We need the cross member for the base of an electron microscope's console frame. Two long base rails, 60 x 60 x 4 mm square steel tubes, run parallel with 756 mm between their inner faces. Their undersides are 140 mm above the floor and their tops 200 mm. Four cross members join them into one rigid base, and all four should be the same piece.

The two inner ones each carry two upright posts of 80 x 80 mm square tube. The posts stand on the 200 mm level, centred 240 mm to either side of the beam's middle. Each post brings down 3000 N from an air isolator. The two outer members tie the rails together and rest on the machine's feet, 18 mm from each end. The frame stands in a dry laboratory and will be coated as a whole in an oven. At 60 microscopes a year we need 240.

The beam spans 756 mm and carries 3000 N at 138 mm from each end. Rectangular S235 tube suits this: it is sawn square, welds straight to the rails and needs only a vent hole besides.

- **Section:** 80 x 60 x 4 mm, laid flat. The 60 mm height brings it flush with the rails above and below. The 80 mm width puts its side walls under the walls of the 80 mm posts, so little of the load presses on the middle of a thin top wall.
- **Stress:** taking the ends as free to turn, the moment is 3000 x 138 = 414,000 N mm. Over a section modulus of about 17,900 mm³ at the vent hole that gives 23 MPa, a tenth of the steel's yield.
- **Vent:** the welded rails close both ends. A 7 mm hole in the middle of the underside lets hot air out during welding and oven curing.

The outer two need less strength, since the feet stand close to the rails, but one piece in four places means one saw setting.

CAD program (CadQuery, mm):

```python
"""Base beam, along Y. The origin is the beam's middle, 170 mm above the floor."""

import cadquery as cq

FRAME_Y = 438
BASE_Z = (140, 200)
BASE_RAIL_W, BASE_BEAM_W = 60, 80
BASE_WALL = 4


def box_tube(w, h, wall, length):
    outer = cq.Workplane("XY").box(w, length, h).edges("|Y").fillet(1.5 * wall)
    inner = cq.Workplane("XY").box(w - 2 * wall, length, h - 2 * wall).edges("|Y").fillet(0.5 * wall)
    return outer.cut(inner)


beam = box_tube(BASE_BEAM_W, BASE_Z[1] - BASE_Z[0], BASE_WALL, 2 * (FRAME_Y - BASE_RAIL_W))
beam = beam.cut(cq.Workplane("XY").circle(7 / 2).extrude(-BASE_BEAM_W))  # vent

result = beam
```
